A robot lifts goods racks on a turning plate, and that plate is your part. Racks weigh 1,000 kg and must bear on an outline of at least 850 (along y) × 650 mm, sometimes only at its two ends.

Everything is in mm from the turning axis and the top face of the slewing ring. The ring has a Ø412 spigot and twelve M10 threads, 22 deep, on Ø390, the first on the x axis. Nothing may stand proud of the load face, which lies at most 20 above the ring. A fixed housing lies 5.5 below the ring's face out to radius 300. A camera looks up through the middle and needs Ø250 clear. A touch screen with a 108 × 64 display lies underneath, centred at y=395, and must be read and touched with the plate square to the body. The plate gets scraped by steel racks. 1,500 a year.

Racks that rest only on the plate's ends are the hard case. Half the load, 4.9 kN, then acts 425 mm from the axis, which is 219 mm beyond the ring. That is 1.07 kN m over a width of 770 mm, or 33 MPa on average in a 15.88 mm plate, and a sag of about 1 mm.

So the plate is 6061-T6 at stock thickness, 1,030 × 770 mm, milled and painted. It has no pockets: it weighs 28 kg, and pocketing would only add machine time.

A recess of Ø412.2, 1.9 mm deep, centres it on the ring and still leaves 3.6 mm over the fixed housing. The screw heads sit in counterbores 7 mm deep, with 7 mm of metal left to clamp. The middle opening is Ø270 and the screen's window 120 × 70 mm. The ends are bowed, the top edge has a 1.5 mm chamfer and the other edges that a hand meets are broken. There are also two Ø20 holes on a diagonal.

The model, in FreeCAD:

```python
"""Top plate. Its underside lies on z = 0."""

import math
import FreeCAD as App
import Part
from FreeCAD import Vector

HEIGHT = 256
EDGE_BREAK = 0.5  # on the milled edges that a hand meets
SCREEN_Y = 395
PLATE_W, PLATE_L, PLATE_T, PLATE_END_R, PLATE_CORNER_R, PLATE_CHAMFER = 770, 1030, 15.88, 800, 130, 1.5
PLATE_Z = HEIGHT - PLATE_T
PLATE_OPENING, PLATE_CIRCLE, PLATE_BOLTS, PLATE_CBORE = 270, 390, 12, (20, 7)
PLATE_WINDOW, PLATE_HOLES, PLATE_HOLE_D = (120, 70, 7), [(225, 280), (-225, -280)], 20
RING_SPIGOT = 412
RING_TOP = 242


def circle(d, count, start=0, centre=(0, 0)):
    angles = [math.radians(start + 360 * k / count) for k in range(count)]
    return [(centre[0] + d / 2 * math.cos(a), centre[1] + d / 2 * math.sin(a)) for a in angles]


PLATE_SCREWS = circle(PLATE_CIRCLE, PLATE_BOLTS)
THREADS = {3: (0.5, 3.4), 4: (0.7, 4.5), 5: (0.8, 5.5), 6: (1, 6.6), 8: (1.25, 9), 10: (1.5, 11)}


def bore(points, d, depth):
    """A hole down from the top of the plate at each of the points."""
    return [Part.makeCylinder(d / 2, depth, Vector(x, y, PLATE_T - depth)) for x, y in points]


def rounded(w, h, r, at=(0, 0)):
    box = Part.makeBox(w, h, PLATE_T, Vector(at[0] - w / 2, at[1] - h / 2, 0))
    return box.makeFillet(r, [e for e in box.Edges if e.BoundBox.ZLength > 1])


def bowed(w, l, end_r, corner_r):
    """Straight sides, bowed ends and round corners."""
    end_y = l / 2 - end_r  # centre of the bow
    x = w / 2 - corner_r  # centre of the corner
    y = end_y + math.sqrt((end_r - corner_r) ** 2 - x**2)
    angle = math.atan2(y - end_y, x)
    side = Vector(w / 2, y, 0)
    middle = Vector(x + corner_r * math.cos(angle / 2), y + corner_r * math.sin(angle / 2), 0)
    end = Vector(end_r * math.cos(angle), end_y + end_r * math.sin(angle), 0)

    def opposite(p):
        return Vector(-p.x, p.y, 0)

    half = Part.Wire([
        Part.LineSegment(Vector(w / 2, -y, 0), side).toShape(),
        Part.Arc(side, middle, end).toShape(),
        Part.Arc(end, Vector(0, l / 2, 0), opposite(end)).toShape(),
        Part.Arc(opposite(end), opposite(middle), opposite(side)).toShape(),
    ])
    other = half.rotated(Vector(0, 0, 0), Vector(0, 0, 1), 180)
    return Part.Face(Part.Wire(half.Edges + other.Edges))


def edges_at(shape, z):
    return [e for e in shape.Edges if abs(e.CenterOfMass.z - z) < 1e-4]


plate = bowed(PLATE_W, PLATE_L, PLATE_END_R, PLATE_CORNER_R).extrude(Vector(0, 0, PLATE_T))
plate = plate.makeChamfer(PLATE_CHAMFER, edges_at(plate, PLATE_T))
plate = plate.cut(rounded(*PLATE_WINDOW, (0, SCREEN_Y)))
plate = plate.cut(bore(PLATE_HOLES, PLATE_HOLE_D, PLATE_T))
plate = plate.makeChamfer(EDGE_BREAK, edges_at(plate, 0))

ring_z = RING_TOP - PLATE_Z
plate = plate.cut(Part.makeCylinder(RING_SPIGOT / 2 + 0.1, ring_z))  # centres on the slewing ring
plate = plate.cut(bore([(0, 0)], PLATE_OPENING, PLATE_T))
plate = plate.cut(Part.makeCone(PLATE_OPENING / 2 + EDGE_BREAK, PLATE_OPENING / 2, EDGE_BREAK, Vector(0, 0, ring_z)))
plate = plate.cut(bore(PLATE_SCREWS, THREADS[10][1], PLATE_T))
plate = plate.cut(bore(PLATE_SCREWS, *PLATE_CBORE))

top = max(plate.Faces, key=lambda f: f.CenterOfMass.z)
mouths = [wire for wire in top.Wires if not wire.isSame(top.OuterWire)]
plate = plate.makeChamfer(EDGE_BREAK, [edge for mouth in mouths for edge in mouth.Edges])

result = plate
Part.show(result)
```
